- Sits on a wind turbine's 20 mm shaft, between the front bearing and a thin steel rain cup, and turns with them at up to 650 rpm.
- Distances run forwards from the bearing's front face.
- The bearing's inner ring has a 0.6 mm rounded corner at its bore and is 27 mm across; the part must not touch anything outside that.
- The fixed housing surrounds it with a 27.5 mm hole, which ends at a nose 3 mm forward. The rain cup's inside must clear that nose by at least 1 mm.
- The narrow gap round the part is packed with grease and keeps water from the bearing without rubbing.
- Clamping: the shaft nut presses the whole row together with 16 kN.
- Splashed by rain. We need 20,000 a year.

Water can reach this ring, and rust would roughen the greased gap that it forms, so it is stainless steel. The shape is a plain ring, pressed and sintered, with both faces ground parallel: a skewed face would bend the shaft when the nut is tightened.

Its length is 4.2 mm, which holds the rain cup 1.2 mm off the nose. The outside is 26.5 mm. That stays on the bearing's inner ring and leaves 0.5 mm to the housing, narrow enough to hold grease.

The bore is 20.2 mm and slips over the shaft. At the bearing the rounded corner leaves contact from 21.2 to 26.5 mm, about 199 mm², so 16 kN presses with 80 MPa.

CAD program (OpenSCAD, mm):

```openscad
// Hub collar. Between the front bearing's inner ring and the slinger

$fn = 96;

COLLAR_D = 26.5;
MAIN_BEARING = [20, 42, 12];  // 6004-2RZ, whose seals don't rub, so that the rotor starts
SLEEVE_PLAY = 0.2;
NOSE_GAP = 1.2;
COVER_L = 43;
COVER_BOSS_L = 19;
COVER_LIP = 3;
JOINT_S = 62;
FACE_S = JOINT_S + COVER_L;
LIP_S = FACE_S + COVER_BOSS_L - COVER_LIP;
SLINGER_S = LIP_S + COVER_LIP + NOSE_GAP;
bore = MAIN_BEARING[0] + SLEEVE_PLAY;
outside = COLLAR_D;
width = SLINGER_S - LIP_S;
eps = 0.01;

difference() {
    cylinder(d = outside, h = width);
    translate([0, 0, -eps])
        cylinder(d = bore, h = width + 2 * eps);
}
```
